Design the finger piece that draws back the safety catch of a prosthetic wrist. Measure radii from the wrist axis. The catch bolt is a 3.9 mm rod parallel to that axis, centred at radius 14.2 mm, with an M2 cross thread. A spring pushes it forward; the wearer pulls it back with 3 to 5 N.

Your piece stands on the bolt and reaches out through a slot in the wrist ring, 4.0 mm wide and 6.45 mm long, which ends at radius 21.5. The slot's rear end must stop the bolt after 2.6 mm of travel; at rest the piece's centre is 2.0 mm from the slot's front end. Above it the forearm shell has a 4.8 mm slot, then a recess 9.2 mm wide with its floor at radius 22.9. The shell's surface is at about radius 25. Sleeves and table edges mustn't catch the piece. It meets sweat. It goes on last, from outside. We build 200 arms a year.

This is a round button on a stem, held by one screw down its middle, so it can be turned from bar and fitted from outside. 7075 is light and turns cleanly; anodising protects it from sweat.

The stem is 3.7 mm thick. In the 4.0 mm slot that leaves 0.15 mm at each side, and the stem meets the rear end after exactly 2.6 mm. It is 7.05 mm long, from the top of the bolt at radius 16.15 to the head at 23.2, so the head runs 0.3 mm above the recess's floor.

The head is 8 mm across, which leaves 0.6 mm to each side of the recess, and 1.2 mm thick. Its top is flat and lies at radius 24.4, and its rim at 24.7 at most, below the shell. A 2 mm head would stand 0.2 mm above the shell in the middle and 0.5 mm at its sides, with a sharp edge: a sleeve or a table's edge could catch it and draw the bolt back. A ring groove in the top, 0.8 mm wide and 0.4 mm deep on a 6.2 mm circle, gives the fingertip its hold. A 2.2 mm hole with a countersink takes an M2 x 10 screw flush, with 1.75 mm of thread in the bolt. Being round, the piece needs no alignment.

The part in CadQuery (millimetres):

```python
"""Catch slider, turned round X; x is the radius from the wrist axis. Its flat head lies sunk in the shell."""

import cadquery as cq

STOP_R = 14.2
CATCH_BORE = 4
CATCH_PLAY = 0.1
SLIDER_STEM_D = 3.7
SLIDER_HEAD = (8, 1.2)  # thin enough to lie below the shell's surface
GRIP_GROOVE = (2.7, 3.5, 0.4)  # inside and outside radius, and depth
SLIDER_R = 23.2
SINK_D = {2: 4.5, 3: 6.8}
CLEARANCE = {2: 2.2, 3: 3.4}

CATCH_R = (CATCH_BORE - CATCH_PLAY) / 2
SLIDER_FOOT = STOP_R + CATCH_R

slider = (
    cq.Workplane("YZ", origin=(SLIDER_FOOT, 0, 0))
    .circle(SLIDER_STEM_D / 2)
    .extrude(SLIDER_R - SLIDER_FOOT)
    .faces(">X")
    .workplane(origin=(0, 0, 0))
    .circle(SLIDER_HEAD[0] / 2)
    .extrude(SLIDER_HEAD[1])
    .faces(">X")
    .workplane(origin=(0, 0, 0))
    .cskHole(CLEARANCE[2], SINK_D[2], 90)
)

# a ring groove in the top gives the fingertip its hold
inside, outside, deep = GRIP_GROOVE
slider = (
    slider.faces(">X")
    .workplane(origin=(0, 0, 0))
    .circle(outside)
    .circle(inside)
    .cutBlind(-deep)
)

result = slider
```
